We need the lower clamp of a quadcopter's frame, 200 a year. Datum is the aircraft's centre, x across, y aft.

- Four arm roots, 6 mm thick and 24 mm wide, lie on top of it. They run outward at 35° to the x axis from (0, ±32.5). A 3 mm main plate closes the joint above them.
- M3 screws pass through each root at (±19.7, ±46.2), (±40.0, ±67.8) and (±46.9, ±57.9). They also set the arm's direction, within about 0.2°.
- A navigation module of about 130 g hangs underneath on four M3 screws at (±6, ±57.5), driven from below.
- Screw heads of 5.7 mm sit above the part at (±15.25, ±15.25). A key must reach them from below.

Each rotor, at (±175, ±155), lifts up to 35 N. The frame must resist twist between front and rear arms. Use is outdoors, in dry weather.

The plate works as the lower skin of a sandwich with the main plate, so I want it stiff and unbroken. I rout it from 2.5 mm 6061-T6 sheet in one set-up and anodise it.

Four tongues, 28 mm wide, follow the arm roots and cover 2 mm beyond each edge. Between front and rear arms the plate stays 70 mm wide and closed, because that waist carries the twist. Its only openings are four 6.5 mm key holes, which also let the 5.7 mm heads out.

With both front rotors at 35 N, the moment at those holes is 70 x 140 = 9,800 N mm. Over 8.75 mm between the plates' middles that is 1,120 N, and on 57 x 2.5 mm of metal 8 MPa of tension. Strength is ample.

Arm holes are 3.1 mm, which is too loose for the screws alone to aim an arm within 0.2°. A 2.98 mm screw has 0.12 mm of play in the plate and as much in the arm's own 3.1 mm hole, so over the 29 mm between inner and outer screws the arm can swing by 0.24 / 29, nearly 0.5°. So I have each frame's arm screws tightened in a jig: a routed board with a window that fits closely round this plate and leaves the screw heads free, and four pins that enter the arms' 8 mm shaft holes and hold the rotor ends at (±175, ±155) within 0.3 mm. The roots can still lie 0.12 mm off, so over the 190 mm from inner screw to rotor an arm is out by at most 0.42 / 190, or 0.13°. The tightened screws then hold it there by their grip, and an arm that is changed or knocked goes back in the jig. For that, the pins are no taller than the arm's 6 mm, and the board has openings for the legs, the motor screws' heads and whatever else stands out below the arms. The module and the rod antennas come off first. The module's screws need threads in thin sheet, so 4.2 mm holes take pressed-in broaching nuts, whose 1.5 mm knurl fits within the thickness.

CAD program (FreeCAD, mm):

```python
"""Belly plate. A closed skin between the front and rear arms; a key reaches the stack's screws through four holes."""

import math
import FreeCAD as App
import Part
from FreeCAD import Vector

MOTOR_X, MOTOR_Y, ARM_ANGLE = 175, 155, 35
ARM_LENGTH = MOTOR_X / math.cos(math.radians(ARM_ANGLE))
CORNERS = {"front left": (1, -1), "front right": (-1, -1), "rear right": (-1, 1), "rear left": (1, 1)}
BELLY_T = 2.5
M3_CLOSE = 3.1  # the three screws of an arm place it, but their play lets it swing nearly 0.5 degrees, so a jig aims it while they are tightened
PRESS_NUT_HOLE = 4.2
INNER_BOLT = (24 - ARM_LENGTH, 0)
OUTER_BOLTS = [(53 - ARM_LENGTH, side * 6) for side in (1, -1)]
LOBE_END, LOBE_HALF = 60 - ARM_LENGTH, 14
FOOT_HALF = 35
KEY_HOLE = 6.5
STACK_PITCH = 30.5
BRACKET_BOLTS = [(a * 6, b * 57.5) for a in (1, -1) for b in (1, -1)]


def outline(points, r):
    """A face through (x, y) or (x, y, radius) with rounded corners."""
    corners, arcs = [Vector(p[0], p[1], 0) for p in points], []
    for k, corner in enumerate(corners):
        before = (corner - corners[k - 1]).normalize()
        after = (corners[(k + 1) % len(corners)] - corner).normalize()
        radius = points[k][2] if len(points[k]) > 2 else r
        half_turn = before.getAngle(after) / 2
        back = radius * math.tan(half_turn)
        middle = corner + (after - before).normalize() * (radius / math.cos(half_turn) - radius)
        arcs.append((corner - before * back, middle, corner + after * back))
    edges = []
    for (begin, middle, end), following in zip(arcs, arcs[1:] + arcs[:1]):
        edges.append(Part.Arc(begin, middle, end).toShape())
        edges.append(Part.LineSegment(end, following[0]).toShape())
    return Part.Face(Part.Wire(edges))


def both_sides(half):
    return [*half, *((-p[0], *p[1:]) for p in reversed(half))]


def all_round(quarter):
    """An outline from its front left quarter."""
    return both_sides([*quarter, *((p[0], -p[1], *p[2:]) for p in reversed(quarter))])


def on_arm(corner, along, across=0):
    """The place in plan of a point of the arm at that corner."""
    c, s = math.cos(math.radians(ARM_ANGLE)), math.sin(math.radians(ARM_ANGLE))
    return corner[0] * (MOTOR_X + along * c - across * s), corner[1] * (MOTOR_Y + along * s + across * c)


def rectangle_of(size):
    return [(a * size[0] / 2, b * size[1] / 2) for a in (1, -1) for b in (1, -1)]


FRONT_LEFT = CORNERS["front left"]
INNER_BOLTS_XY = [on_arm(c, *INNER_BOLT) for c in CORNERS.values()]
OUTER_BOLTS_XY = [on_arm(c, *p) for c in CORNERS.values() for p in OUTER_BOLTS]
STACK = rectangle_of((STACK_PITCH, STACK_PITCH))


def lobe(corner):
    """The tongue of a plate that clamps one arm, from its fore or aft side round to its waist side."""
    inward = (FOOT_HALF - on_arm(FRONT_LEFT, LOBE_END, -LOBE_HALF)[0]) / math.cos(math.radians(ARM_ANGLE))
    return [(*on_arm(corner, LOBE_END, LOBE_HALF), 3), (*on_arm(corner, LOBE_END, -LOBE_HALF), 3), on_arm(corner, LOBE_END + inward, -LOBE_HALF)]


def holes(places, diameter):
    return [Part.makeCylinder(diameter / 2, BELLY_T + 2, Vector(x, y, -1)) for x, y in places]


plate = outline(all_round([on_arm(FRONT_LEFT, LOBE_END - 26, LOBE_HALF), *lobe(FRONT_LEFT)]), 6).extrude(Vector(0, 0, BELLY_T))
plate = plate.cut([
    *holes(INNER_BOLTS_XY + OUTER_BOLTS_XY, M3_CLOSE),
    *holes(BRACKET_BOLTS, PRESS_NUT_HOLE),
    *holes(STACK, KEY_HOLE),
])

result = plate
Part.show(result)
```
